This is the weather cover over the hub of a six-rotor washing drone; it must lift off upwards with the arms in place. Datum: machine centre, at the height of the arm axes; the nose points to −y.

- Arms leave every 60° from +x. Rubber fillers surround them: 64 mm wide from 198 to 212 mm radius on the four corner arms, 52 mm from 143 to 153 mm on the two side arms. All are round above the arm and straight-sided down to z = −41; below z = −31.5 the corner ones are only a 3 mm apron at their inner face.
- Four brackets carry it at y = ±86, z = −8. Their faces stand at x = ±171 and lean inward by 4°. A 5 mm bush passes the cover at each.
- Under it: the hub's top plate to 142 mm radius, with bolt heads up to z = 31, and a receiver 48 mm across at y = 112, up to z = 98. The hub's floor ends 2.5 mm inside the wall, and a sponge seal under it presses on the wall from z = −25.5 to −31.5.
- Propeller tips pass 469 mm from the centre.
- The landing gear's side rails, 16 mm tubes, run fore and aft at x = ±184, z = −35.

It meets spray, detergent and sun. Yearly need: 300.

One large, thin shell at 300 a year suits vacuum forming in ABS over a raised tool. An injection mould this size would not pay back. Paint keeps the sun off.

The walls lean by 4°, which matches the brackets and frees the shell from the tool. The wall is 1.7 mm thick. Double curvature stiffens the roof: the crown has radii of 470 mm across and 680 along, and peaks at z = 106, just above the receiver. The plan is 350 mm wide and about 425 long, far inside the propeller tips. The side rails limit the width: the rim passes them with only 1 mm to spare on each side as the cover lifts. Two shallow scoops, 2.5 mm deep, mark the crown.

The arm notches are routed after forming and run open to the rim at z = −41, so the cover lifts straight off. They are 63 and 51 mm wide, which squeezes the rubber by 0.5 mm a side. Four 5.5 mm holes pass the bushes.

CAD program (build123d, mm):

```python
"""Canopy. Heights count from the ground: the arm axes, the brief's z = 0, lie at z = 500 here."""

from functools import cache
from math import pi, radians, sin, tan
from build123d import *

ARMS = 6
ARM_Z = 500
SIDE_ARMS = (0, 3)
CLEAR = {3: 3.4, 4: 4.5, 5: 5.5, 6: 6.6, 8: 9}  # ISO 273 medium clearance holes
CANOPY_RIM, CANOPY_TOP, CANOPY_WALL, CANOPY_DRAFT = 459, 606, 1.7, 4
CROWN_Y, CROWN_RADII, CANOPY_BULGE = 75, (470, 680), 0.1  # summit of the crown, its radii across and along, and the swell of the roof
CANOPY = [
    (12, -216, 488, 10, -106), (40, -215, 488, 32, -100), (58, -210, 494, 52, -86), (70, -202, 514, 68, -70), (88, -192, 536, 80, -58), (108, -180, 544, 88, -53),
    (132, -166, 536, 96, -50), (152, -152, 520, 104, -47), (168, -134, 512, 112, -44), (175, -118, 512, 119, -41), (175, -100, 516, 124, -38), (175, -74, 528, 129, -34),
    (175, -56, 538, 132, -32), (159, -42, 550, 134, -24), (152, -22, 560, 135, -12), (152, 24, 565, 136, 18), (157, 42, 564, 139, 38), (175, 54, 556, 148, 56),
    (175, 74, 558, 152, 76), (175, 100, 560, 153, 98), (175, 120, 556, 147, 111), (168, 140, 556, 139, 124), (150, 156, 560, 124, 137), (108, 180, 566, 91, 156),
    (68, 203, 566, 60, 173), (28, 210, 562, 25, 177),
]
SCOOP_AT, SCOOP_TURN, SCOOP_RADII, SCOOP_DEPTH = (73, -13, 594), 17, (130, 14), 2.5  # a shallow scoop on each side of the crown: its radii along and across
NOTCH_REACH, NOTCH_DROP, NOTCH_SQUEEZE = (12, 28), 60, 0.5  # of the arms' notches: behind and beyond their boots' backs, down past the rim, and into the rubber
CANOPY_SIDE_X, CANOPY_SCREW_Y, CANOPY_SCREW_Z = 175, 86, 492
BOOT_D = 64
BOOT_R = 198
GROMMET_D = 52
GROMMET_R = 143
ARM = [Rot(0, 0, 360 / ARMS * k) * Pos(0, 0, ARM_Z) for k in range(ARMS)]
CORNERS = [(1, 1), (-1, 1), (-1, -1), (1, -1)]  # signs of x and y
CANOPY_SLOPE = tan(radians(CANOPY_DRAFT))
CANOPY_SCREW_X = CANOPY_SIDE_X - (CANOPY_SCREW_Z - CANOPY_RIM) * CANOPY_SLOPE
TOP = (Align.CENTER, Align.CENTER, Align.MAX)


def facing(point, way, x_dir=None):
    """The place at point whose z runs along way."""
    return Plane(origin=point, x_dir=x_dir, z_dir=way).location


def crown_z(x, y):
    return CANOPY_TOP - x ** 2 / (2 * CROWN_RADII[0]) - (y - CROWN_Y) ** 2 / (2 * CROWN_RADII[1])


def canopy_net(inset, rim_z):
    """The control points of the skin: for each meridian, from the rim up the wall, over the roof and across the crown to its summit."""
    rows = CANOPY + [(-x, y, eave, -edge_x, edge_y) for x, y, eave, edge_x, edge_y in reversed(CANOPY)]
    lines = []
    for before, (x, y, eave_z, edge_x, edge_y), after in zip(rows[-1:] + rows, rows, rows[1:] + rows[:1]):
        inward = (Vector(before[1] - y, x - before[0]).normalized() + Vector(y - after[1], after[0] - x).normalized()).normalized()
        wall = lambda down: Vector(x, y, CANOPY_RIM) + (inward * CANOPY_SLOPE + Vector(0, 0, 1)) * (eave_z - down - CANOPY_RIM)
        dome = lambda t: Vector(edge_x * t, CROWN_Y + (edge_y - CROWN_Y) * t, crown_z(edge_x * t, CROWN_Y + (edge_y - CROWN_Y) * t) if t > 0.1 else CANOPY_TOP)
        eave, edge = wall(0), dome(1)
        roof = lambda t: eave + (edge - eave) * t + Vector(0, 0, CANOPY_BULGE * (edge.Z - eave.Z) * sin(pi * t))
        near = min(14 / (edge - eave).length, 0.3)
        lines.append([wall(eave_z - rim_z), wall(14), eave, roof(near), roof(0.5), roof(1 - near), edge, *map(dome, (0.9, 0.6, 0.3, 0.08, 0.04))])
    net = []
    for before, line, after in zip(lines[-1:] + lines, lines, lines[1:] + lines[:1]):
        unit = lambda a, b, c: (b - a).normalized() + (c - b).normalized()
        normals = [unit(before[j], line[j], after[j]).cross(unit(*line[j - 1:j + 2])).normalized() for j in range(1, len(line) - 2)]
        normals = [Vector(normals[0].X, normals[0].Y).normalized(), *normals, Vector(0, 0, 1), Vector(0, 0, 1)]
        net.append([p - normal * inset for p, normal in zip(line, normals)])
    return net


@cache
def canopy_skin(inset, rim_z=CANOPY_RIM):
    """The faces of the outer or the inner skin, one smooth patch about each control point, and its rim."""
    net, faces = canopy_net(inset, rim_z), []
    middle = lambda a, b: [(p + q) / 2 for p, q in zip(a, b)]
    for before, line, after in zip(net[-1:] + net, net, net[1:] + net[:1]):
        columns, last = (middle(before, line), line, middle(line, after)), len(line) - 2
        for j in range(1, last + 1):
            faces.append(Face.make_bezier_surface([[c[0] if j == 1 else (c[j - 1] + c[j]) / 2, c[j], c[-1] if j == last else (c[j] + c[j + 1]) / 2] for c in columns]))
    rim = Wire.combine([min(f.edges(), key=lambda e: (e @ 0.5).Z) for f in faces[::last]])[0]
    summit = Wire.combine([min(f.edges(), key=lambda e: (e @ 0.5 - Vector(0, CROWN_Y, CANOPY_TOP)).length) for f in faces[last - 1::last]])[0]
    return [*faces, Face(summit)], rim


def arm_notch(d, radius):
    """The notch of the canopy for one arm, open to the rim, in the arm's frame."""
    with BuildPart() as notch:
        with BuildSketch(Plane.YZ.offset(radius - NOTCH_REACH[0])):
            with Locations((0, -NOTCH_DROP / 2)):
                SlotCenterToCenter(NOTCH_DROP, d - 2 * NOTCH_SQUEEZE, rotation=90)
        extrude(amount=sum(NOTCH_REACH))
    return notch.part


CANOPY_NOTCHES = [(GROMMET_D, GROMMET_R) if k in SIDE_ARMS else (BOOT_D, BOOT_R) for k in range(ARMS)]
CANOPY_SCREWS = [facing((sx * CANOPY_SCREW_X, sy * CANOPY_SCREW_Y, CANOPY_SCREW_Z), (sx, 0, CANOPY_SLOPE)) for sx, sy in CORNERS]


def scoops(wall):
    """What each scoop takes out of the crown; with wall, its bulge on the inside."""
    (x, y, z), (along, across) = SCOOP_AT, SCOOP_RADII
    with BuildPart() as scoop:
        with Locations((0, 0, along - SCOOP_DEPTH)):
            Torus(along - across, across + wall, rotation=(90, 0, 0))
        with Locations((0, 0, -0.75 * wall if wall else SCOOP_DEPTH)):
            Box(along, 4 * across, across, align=TOP, mode=Mode.INTERSECT)
    slope = (y - CROWN_Y) / CROWN_RADII[1]
    return [facing((side * x, y, z), (side * x / CROWN_RADII[0], slope, 1), (1, 0, -side * x / CROWN_RADII[0])) * Rot(0, 0, side * SCOOP_TURN) * scoop.part for side in (-1, 1)]


@cache
def make_canopy():
    with BuildPart() as canopy:
        (outer, rim), (inner, inner_rim) = canopy_skin(0), canopy_skin(CANOPY_WALL)
        add(Solid(Shell([*outer, *inner, Face(rim, [inner_rim])])).fix())
        add(scoops(CANOPY_WALL))
        add(scoops(0), mode=Mode.SUBTRACT)
        add([arm * arm_notch(*notch) for arm, notch in zip(ARM, CANOPY_NOTCHES)], mode=Mode.SUBTRACT)
        with Locations(*CANOPY_SCREWS):
            Cylinder(CLEAR[5] / 2, 12, mode=Mode.SUBTRACT)
    return canopy.part


result = make_canopy()
```
